- Crank handle for the handwheel of a small rotary table. Thumb and fingers hold it while they wind the table round, often for many turns.
- Handwheel: steel, with a flat face. The handle's hole is 6 mm in diameter, 9 mm deep and square to the face, 24 mm from the wheel's axis.
- The handle stays in for good and need not spin on its own axis.
- Load: up to 50 N from the hand, sideways, anywhere along its length.
- Oily hands, chips and cutting oil.
- 2,000 a year, one on each table.

A fixed handle that only has to carry 50 N can be one turned pin. It is free-cutting steel, blackened.

- **Grip:** 29 mm long, for thumb and fingers. It keeps the full 7.94 mm of 5/16 inch bright bar, so the long surface needs no turning. A 0.8 mm chamfer takes the sharp edge off the end.
- **Tenon:** 6.012 mm before knurling, for the 6 mm hole, a press fit that needs no screw. At 7.5 mm long it stops 1.5 mm short of the hole's full depth, so the shoulder always seats on the wheel's face and squares the pin. A 0.5 mm chamfer starts it in the hole.
- **Strength:** the tenon's root is the weakest section. With the whole force at the tip, 50 N x 29 mm over a section modulus of 21 mm³ gives about 68 MPa, which is low for this steel.

CAD program (FreeCAD, mm):

```python
"""Long pin."""

import FreeCAD as App
import Part
from FreeCAD import Vector

PRESS = 0.012  # of a tenon, before it is knurled
EDGE, LEAD_IN = 0.5, 0.8
LONG_PIN = 29
ROD_D = 7.938
TENON_D = 6
TENON_L = 7.5

tenon_r = (TENON_D + PRESS) / 2
rod_r = ROD_D / 2

TENON = [
    Vector(0, 0, -TENON_L),
    Vector(tenon_r - EDGE, 0, -TENON_L),
    Vector(tenon_r, 0, -TENON_L + EDGE),
    Vector(tenon_r, 0, 0),
    Vector(rod_r, 0, 0),
]
length = LONG_PIN

# The half section of the pin
half = TENON + [
    Vector(rod_r, 0, length - LEAD_IN),
    Vector(rod_r - LEAD_IN, 0, length),
    Vector(0, 0, length),
]
pin = Part.Face(Part.makePolygon(half + [half[0]])).revolve(Vector(0, 0, 0), Vector(0, 0, 1), 360)

result = pin
Part.show(result)
```
